Inside the sloping wall of a grill, this part gives the fan's dial a square seat.

- Datum: the shaft's axis where it meets the wall's outer face. The wall is 0.76 mm steel, curved to about 145 mm radius, and its normal points 6.5° below the shaft.
- Potentiometer: M8 bush, shoulder 4.6 mm behind the datum, with a 16 × 1.6 mm washer in front of it. A nut outside pulls everything together.
- Its 15 mm wide terminal board points left, 2.3 to 3.8 mm behind the shoulder. The body must not turn when the user twists the dial against its end stop.
- Lamp: 3 mm LED, 13 mm above the shaft. Its 3.8 mm flange lies 1.6 to 2.6 mm behind the datum, against a 5.4 mm tube that comes through the wall. Two 0.5 mm legs, 2.54 mm apart, lead inward.
- Warm, dry side of the wall. 100,000 a year.

The wall and the shaft disagree by 6.5°, so the part is a wedge: flat at the back, cut to the wall's curve in front. Over its 36 mm diameter it is about 4 mm thicker at the top than at the bottom. Such a shape costs nothing extra in an injection mould, and PC-ABS stands the warmth.

The washer sits in a recess 1.4 mm deep, so it stands 0.2 mm proud of the back and takes the potentiometer's shoulder. Two cheeks, 15.4 mm apart and 4 mm high, take the terminal board between them and stop it from turning.

Above the shaft, a pocket accepts the lamp's tube with a little play, which also keys this part to the wall. The pocket's floor shuts the lamp's flange in with 0.1 mm to spare, and a slot lets the legs out. The space between hub and rim is cored to a 1.6 mm skin, so that the thick side does not sink.

The part in OpenSCAD (millimetres):

```openscad
/*
Holder. It squares the sloping wall for the potentiometer, which two cheeks keep from turning, and shuts the lamp in.

The origin is the datum on the wall's outer face; z points outward along the shaft, y up.
*/

$fn = 96;

SHELL_T = 0.76;
BOWL_T = 0.61;
SHELL_Z = 9;
FLANGE_Z = 204;
LOWER_LEAN = 19.5;
UPPER_LEAN = 3;
KNEE_R = 167;
KNEE_Z = 106;
BELLY_R = 400;
BELLY_REACH = BELLY_R * tan((LOWER_LEAN - UPPER_LEAN) / 2);
BELLY_BOTTOM = KNEE_Z - BELLY_REACH * cos(LOWER_LEAN);
BELLY_TOP = KNEE_Z + BELLY_REACH * cos(UPPER_LEAN);
BELLY_STEPS = 40;
RIM_Z = FLANGE_Z - BOWL_T;
BEAD_R = 0.9;  // inside of the bead

// Radius of the shell's inner face, or of a face `depth` further out: two cones and the belly between them.
function wall_r(z, depth = 0) =
    BELLY_BOTTOM < z && z < BELLY_TOP
        ? let (
            centre_r = KNEE_R + BELLY_REACH * sin(UPPER_LEAN) - BELLY_R * cos(UPPER_LEAN),
            centre_z = BELLY_TOP + BELLY_R * sin(UPPER_LEAN)
        )
        centre_r + sqrt(pow(BELLY_R + depth, 2) - pow(z - centre_z, 2))
        : let (lean = z < KNEE_Z ? LOWER_LEAN : UPPER_LEAN)
        KNEE_R + (z - KNEE_Z) * tan(lean) + depth / cos(lean);

FLOOR_Z = SHELL_Z + SHELL_T;
BEAD_Z = RIM_Z - (BEAD_R + SHELL_T) - BEAD_R * sin(UPPER_LEAN);
KNOB_Z = 43;
KNOB_TILT = 13;
CONTROL = [0, -wall_r(KNOB_Z, SHELL_T), KNOB_Z];
BEZEL_R = 17;
WELL_R = 8.4;
WASHER_SEAT = -3;
HOLDER_R = 18;
HOLDER_BACK = -4.4;
SKIN = 1.6;
BUSH_HOLE_D = 8.4;
LAMP_Y = 13;
LAMP_Z = -2.6;
LEG_W = 0.5;
LEG_PITCH = 2.54;
KEY_HOLE_D = 5.8;
BOARD_W = 15;
WALL = 2;
DRAFT = 1;
EPS = 0.01;

// An upright cone that stands on `z`.
module cone(bottom_r, top_r, height, z = 0, y = 0) {
    translate([0, y, z])
        cylinder(h = height, r1 = bottom_r, r2 = top_r);
}

// What the shell encloses, in the holder's frame: the 20 degree wedge around the control.
module shell_room() {
    belly = [
        for (i = [0 : BELLY_STEPS])
            let (z = BELLY_BOTTOM + (BELLY_TOP - BELLY_BOTTOM) * i / BELLY_STEPS)
            [wall_r(z), z]
    ];
    rotate([-(90 + KNOB_TILT), 0, 0])
        translate(-CONTROL)
            rotate([0, 0, 260])
                rotate_extrude(angle = 20, $fn = 720)
                    polygon(concat(
                        [[0, FLOOR_Z], [wall_r(FLOOR_Z), FLOOR_Z]],
                        belly,
                        [[wall_r(BEAD_Z), BEAD_Z], [0, BEAD_Z]]
                    ));
}

// What is cored out of the holder, between hub and rim.
module control_pocket(floor_z, depth) {
    open_by = depth * tan(DRAFT);
    difference() {
        cone(BEZEL_R - 1.9, BEZEL_R - 1.9 + open_by, depth, floor_z);
        for (post = [[0, WELL_R + 1.6], [LAMP_Y, KEY_HOLE_D / 2 + 1.4]])
            cone(post[1], post[1] - open_by, depth + 2 * EPS, floor_z - EPS, post[0]);
    }
}

module leg_slot() {
    translate([0, LAMP_Y, LAMP_Z - 0.1 - WALL])
        linear_extrude(height = WALL + EPS)
            square([LEG_PITCH + LEG_W + 0.2, LEG_W + 0.15], center = true);
}

module cheeks() {
    length = 7;
    height = 4;
    narrow_by = 2 * height * tan(DRAFT);
    for (side = [-1, 1])
        translate([-8.5, side * (BOARD_W + 0.4 + WALL) / 2, HOLDER_BACK + EPS])
            mirror([0, 0, 1])
                linear_extrude(height = height + EPS, scale = [1 - narrow_by / length, 1 - narrow_by / WALL])
                    square([length, WALL], center = true);
}

module holder() {
    difference() {
        intersection() {
            difference() {
                cone(HOLDER_R, HOLDER_R - 0.2, 8, HOLDER_BACK);
                control_pocket(HOLDER_BACK + SKIN, 8);
            }
            shell_room();
        }
        cone(WELL_R, WELL_R - 0.1, 3, WASHER_SEAT - 3);
        cone(BUSH_HOLE_D / 2 - 0.1, BUSH_HOLE_D / 2 + 0.1, 12, -6);
        cone(KEY_HOLE_D / 2 - 0.1, KEY_HOLE_D / 2, 6, LAMP_Z - 0.1, LAMP_Y);
        leg_slot();
    }
    cheeks();
}

holder();
```
